In a delivery robot's wheel suspension, a coil spring (28 mm outside, 2.8 mm wire) stands round a fixed vertical 12 mm rod and pushes up against a flat aluminium yoke, 30 mm wide, with 86 to 185 N; this part seats and guides the spring's upper end. It also carries a rubber ring, 19 mm outside, 12.2 mm bore and 10 mm thick, which must meet the rising bushing on the same rod after 15 mm of travel; at mid travel the bushing's top is 69 mm below the yoke. If half the loaded robot stands on one wheel, about 200 N comes up through the ring besides the spring's force, and 800 parts are needed a year.

The length follows from the travel: 69 − 15 − 10 leaves 44 mm between yoke and rubber ring. The body is 19 mm across, like the ring, so the ring is backed over its whole face, and the spring's 22.4 mm bore keeps 1.7 mm of room all round. At the top a flange of 29 mm, 5 mm thick, covers the spring's end coil and still lies within the 30 mm yoke. The bore is 12.2 mm, free on the rod.

Nylon PA6 lets the coils rub without scoring or squeaking. The 200 N press on a ring of 167 mm², which is 1.2 MPa, so strength is no question. All faces are round about one axis: the part is turned and drilled from rod in one chucking and parted off. At 800 a year that needs no mould.

CAD program (CadQuery, mm):

```python
"""Spring sleeve. The spring's seat and guide; it carries the upper buffer."""

import cadquery as cq

CHASSIS_Z = 43
CHASSIS_T = 5
CHASSIS_TOP = CHASSIS_Z + CHASSIS_T
WHEEL_R = 100
TRAVEL = 15
ROD_L = 200
SADDLE_H = 54
BUSHING_L = 30
BUSHING_LIP = 3
BUSHING_TUBE = (20, 15, 43)
BUFFER_D = 19
BUFFER_T = 10
SEAT_D = 29
SEAT_T = 5
ROD_CLEAR = 12.2
LOWER_BUSHING_Z = WHEEL_R - SADDLE_H / 2 + BUSHING_LIP
UPPER_BUSHING_Z = LOWER_BUSHING_Z + BUSHING_L + BUSHING_TUBE[2]  # it stands proud, and centres the spring
YOKE_Z = CHASSIS_TOP + ROD_L
UPPER_BUFFER_Z = UPPER_BUSHING_Z + BUSHING_L + TRAVEL
SLEEVE_L = YOKE_Z - UPPER_BUFFER_Z - BUFFER_T

result = (
    cq.Workplane("XY")
    .circle(SEAT_D / 2)
    .extrude(-SEAT_T)
    .faces("<Z")
    .workplane()
    .circle(BUFFER_D / 2)
    .extrude(SLEEVE_L - SEAT_T)
    .faces("<Z")
    .workplane()
    .hole(ROD_CLEAR)
)
```
